The yoke returns a relay's flux from the core's foot to the armature, which rocks on its top outer edge 10 million times. From the core's axis and the bobbin's underside, the core's tail is 2.2 mm thick, the upright's inner face lies at 5.2 mm and the edge at height 17.6; two bosses of the bobbin, their corners rounded to 0.8 mm, reach 0.9 mm down, starting 1.95 mm beyond the axis and 2.65 mm to either side. The base offers grooves 7.75 mm wide for 1.2 mm iron up to height 6.9, and above that a pocket 8.2 mm wide at its top and 8.04 mm at its foot; the armature has a neck 5.4 mm wide and, outside the edge, a knee of 7.0 mm, and must be kept from wandering. A 0.2 mm leaf spring with a 1.3 mm hole is held on the outer face at height 5.1. Two million a year, for -40 to +70 °C.

One bend in 1.2 mm DC01 strip makes both foot and upright, so a progressive die does it all. The iron is annealed after forming, for easy flux, and nickel plated.

The foot is 6.6 mm wide with clipped corners; square ones would run into the bobbin's bosses. The upright is 7.7 mm wide in the grooves, with barbs that bite 0.125 mm a side, and widens to 8 mm above them.

At the top, two horns 1.2 mm wide and high stand 5.6 mm apart. The armature's neck passes between them with 0.1 mm a side, and its knee bears on their outer faces, so no hinge pin is needed.

The spring's fixing is a stud half sheared from the upright itself. It fills the 1.3 mm hole and is riveted over to 1.8 mm, which saves a separate rivet.

The model, in CadQuery:

```python
"""Yoke.

The origin lies under the foot, where the bend starts: the core's axis is at
y = -4.2 and the bobbin's underside at z = 1.2. The constants ending in _X and _Z
count from the relay's own zero, where these two are COIL_X and BOBBIN_Z.
"""

import cadquery as cq

BARB = 0.15
BARB_L = 0.6
YOKE_BARB_Z = 9.3
SEAT_Z = 10.8
IRON, BEND_R, IRON_CORNER = 1.2, 1, 0.6
COIL_X = -8.2
HINGE_X = -1.8
HINGE_Z = 21.5
BOBBIN_Z = 3.9
TAIL_D = 2.2
YOKE_W, HORN_W, HORN_H = 8, 1.2, 1.2
FOOT_W, FOOT_CLIP = 6.6, 1.9
SPRING_T = 0.2
STUD_D, STUD_Z, STAKE_D, STAKE_H = 1.3, 9, 1.8, 0.15  # the stud is riveted over the leaf spring
CORNER_R = 0.3
RIVET_PLAY = 0.1  # a tail is this much thinner than its hole until it is set
YOKE_X, SEAT_W = HINGE_X - IRON, YOKE_W - 2 * BARB
YOKE_Z, CORE_Y = BOBBIN_Z + BEND_R, COIL_X - YOKE_X + BEND_R  # where the upright starts; the core, counted from the bend
STUD_BLANK_D = STUD_D - RIVET_PLAY
STUD_H = (SPRING_T * STUD_D ** 2 + STAKE_H * STAKE_D ** 2) / STUD_BLANK_D ** 2  # before it is riveted
BEND_OUT = BEND_R + IRON  # outer radius of the bend
STUD_UP = BEND_OUT + STUD_Z - YOKE_Z


def both_sides(half):
    """An outline from its right half, listed from the bottom up."""
    return half + [(-x, y) for x, y in reversed(half)]


foot = (
    cq.Workplane("XY")
    .polyline(both_sides([
        (FOOT_W / 2 - FOOT_CLIP, CORE_Y - FOOT_W / 2),
        (FOOT_W / 2, CORE_Y - FOOT_W / 2 + FOOT_CLIP),
        (FOOT_W / 2, 0),
    ]))
    .close()
    .extrude(IRON)
    .edges("|Z and (not >Y)")
    .fillet(IRON_CORNER)
)

bend = (
    cq.Workplane("XZ")
    .rect(FOOT_W, IRON, centered=(True, False))
    .revolve(90, (0, BEND_OUT, 0), (1, BEND_OUT, 0))
)

upright = (
    cq.Workplane("XZ", origin=(0, BEND_OUT, BEND_OUT))
    .polyline(both_sides([
        (FOOT_W / 2, 0),
        (FOOT_W / 2, IRON),
        (SEAT_W / 2, 2 * IRON),
        (SEAT_W / 2, YOKE_BARB_Z - YOKE_Z - BARB_L),
        (SEAT_W / 2 + BARB, YOKE_BARB_Z - YOKE_Z),
        (SEAT_W / 2, YOKE_BARB_Z - YOKE_Z),
        (SEAT_W / 2, SEAT_Z - YOKE_Z),
        (YOKE_W / 2, SEAT_Z - YOKE_Z + IRON),
        (YOKE_W / 2, HINGE_Z - YOKE_Z + HORN_H),
        (YOKE_W / 2 - HORN_W, HINGE_Z - YOKE_Z + HORN_H),
        (YOKE_W / 2 - HORN_W, HINGE_Z - YOKE_Z),
    ]))
    .close()
    .extrude(IRON)
    .edges("|Y and >Z")
    .fillet(CORNER_R)
    .edges("|Y")
    .edges(cq.selectors.BoxSelector(
        (-YOKE_W, 0, BEND_OUT + IRON - 0.1),
        (YOKE_W, 2 * BEND_OUT, BEND_OUT + 2 * IRON + 0.1),
    ))
    .fillet(IRON_CORNER)
)

tail_hole = cq.Workplane("XY").center(0, CORE_Y).circle(TAIL_D / 2).extrude(IRON)

# the stud is half sheared
stud_pocket = (
    cq.Workplane("XZ", origin=(0, BEND_R, STUD_UP))
    .circle(STUD_BLANK_D / 2)
    .extrude(-STUD_H)
)

# the stud is riveted orbitally, while a fork beside the coil backs the yoke
stud = (
    cq.Workplane("XZ", origin=(0, BEND_OUT, STUD_UP))
    .circle(STUD_D / 2)
    .extrude(-SPRING_T)
)
stake = (
    cq.Workplane("XZ", origin=(0, BEND_OUT + SPRING_T, STUD_UP))
    .circle(STAKE_D / 2)
    .extrude(-STAKE_H)
)

result = (
    foot.union(bend)
    .union(upright)
    .cut(tail_hole)
    .cut(stud_pocket)
    .union(stud)
    .union(stake)
)
```
